- Role: second-stage pinion of a servo's gear train, turning on a fixed pin with a wheel fastened to it.
- Datum: the lower bush's thrust face, on the pin's axis; z up.
- Pin: 2.49 mm across, hardened.
- A thrust washer of 3.5 mm diameter has its underside at z = 3.10.
- Wheel it carries: 1.2 mm thick, at z = 0.05 to 1.25. It comes on from below, and its bore will be cut to suit.
- Wheel it drives: module 0.3, 47 teeth, shift -0.55, 9 mm away, z = 1.45 to 2.95.
- Torque at stall: 0.083 N·m. Speed: up to 6,740 rpm.
- Grease is applied once, at assembly.
- Needed: 3,000 a year.

The driven wheel and the 9 mm distance call for 13 teeth. A shift of +0.55 balances the wheel's and avoids undercut. It also raises the root to 3.48 mm, which leaves 0.49 mm of steel round the 2.5 mm bore. Unshifted teeth would leave 0.33 mm.

At 0.083 N·m the teeth carry 0.083 / 0.00195 = 43 N on a 1.5 mm face, so the part is hobbed from 16MnCr5 and case-hardened.

The teeth run the full 3 mm, which lets the hob pass straight through. Over the lowest 1.2 mm they are turned down from 4.83 to 4.26 mm, and the carried wheel is pressed over them. The same teeth then transmit the torque, and the step locates the wheel. This end is kept out of the hardening, so it stays tough and beds into the wheel.

Both ends are ground, leaving 0.05 mm of play at each. The bore is reamed, then lapped after pressing.

CAD program (build123d, mm):

```python
"""First pinion. z = 0 is its lower end, 0.05 above the lower bush's thrust face."""

import math
from collections import namedtuple
from build123d import *

Gear = namedtuple("Gear", "module teeth shift face backlash", defaults=(0,))
PRESSURE_ANGLE = 20
WHEEL_1 = Gear(0.3, 50, -0.5, 1.2, 0.05)
PINION_1 = Gear(0.3, 13, 0.55, 3)
TOOTH_CHAMFER = 0.1
STUB_LEAD = 0.2


def tip_d(gear):
    return gear.module * (gear.teeth + 2 + 2 * gear.shift)


def root_d(gear):
    return gear.module * (gear.teeth - 2.5 + 2 * gear.shift)


def stub_d(pinion):
    """The pinion's teeth are turned down to this, and drive its wheel as a spline."""
    return pinion.module * (pinion.teeth + 1.2)


MID_BORE = 2.5


def polar(r, degrees):
    return r * math.cos(math.radians(degrees)), r * math.sin(math.radians(degrees))


def turned(*points):
    """A solid of revolution about z, from (diameter, height) points."""
    with BuildPart() as solid:
        with BuildSketch(Plane.XZ):
            with BuildLine():
                Polyline(*[(d / 2, z) for d, z in points], close=True)
            make_face()
        revolve(axis=Axis.Z)
    return solid.part


def half_tooth(gear, r):
    """Half the angle that an involute tooth covers at radius r, in degrees."""
    pressure, pitch_r = math.radians(PRESSURE_ANGLE), gear.module * gear.teeth / 2
    here = math.acos(min(1, pitch_r * math.cos(pressure) / r))
    thick = gear.module * (math.pi / 2 + 2 * gear.shift * math.tan(pressure)) - gear.backlash
    return math.degrees(thick / (2 * pitch_r) + math.tan(pressure) - pressure - math.tan(here) + here)


def teeth(gear, outside=None):
    """The toothed outline, with a tooth on +x."""
    root, tip, step = root_d(gear) / 2, (outside or tip_d(gear)) / 2, 360 / gear.teeth
    base = max(root + 0.55 * gear.module, gear.module * gear.teeth / 2 * math.cos(math.radians(PRESSURE_ANGLE)))
    with BuildSketch() as outline:
        with BuildLine():
            for k in range(gear.teeth):
                def flank(r, side):
                    return polar(r, k * step + side * half_tooth(gear, r))
                for side in (-1, 1):
                    ThreePointArc(flank(base, side), flank((base + tip) / 2, side), flank(tip, side))
                Line(flank(tip, -1), flank(tip, 1))
                ThreePointArc(flank(base, 1), polar(root, (k + 0.5) * step), polar(base, (k + 1) * step - half_tooth(gear, base)))
        make_face()
    return outline.sketch


def pinion_profile(gear, stub=0):
    """(diameter, height) of a pinion's blank; the first stub mm are turned down for its wheel, and are not case-hardened."""
    tip, c = tip_d(gear), TOOTH_CHAMFER
    start = [(stub_d(gear) - 2 * STUB_LEAD, 0), (stub_d(gear), STUB_LEAD), (stub_d(gear), stub), (tip, stub)] if stub else [(tip - 2 * c, 0), (tip, c)]
    return [*start, (tip, gear.face - c), (tip - 2 * c, gear.face)]


gear = PINION_1
bore = MID_BORE
stub = WHEEL_1.face

with BuildPart() as part:
    with BuildSketch():
        add(teeth(gear, tip_d(gear) + 0.02))
    extrude(amount=gear.face)
    add(turned((bore, 0), *pinion_profile(gear, stub), (bore, gear.face)), mode=Mode.INTERSECT)

result = part.part
```
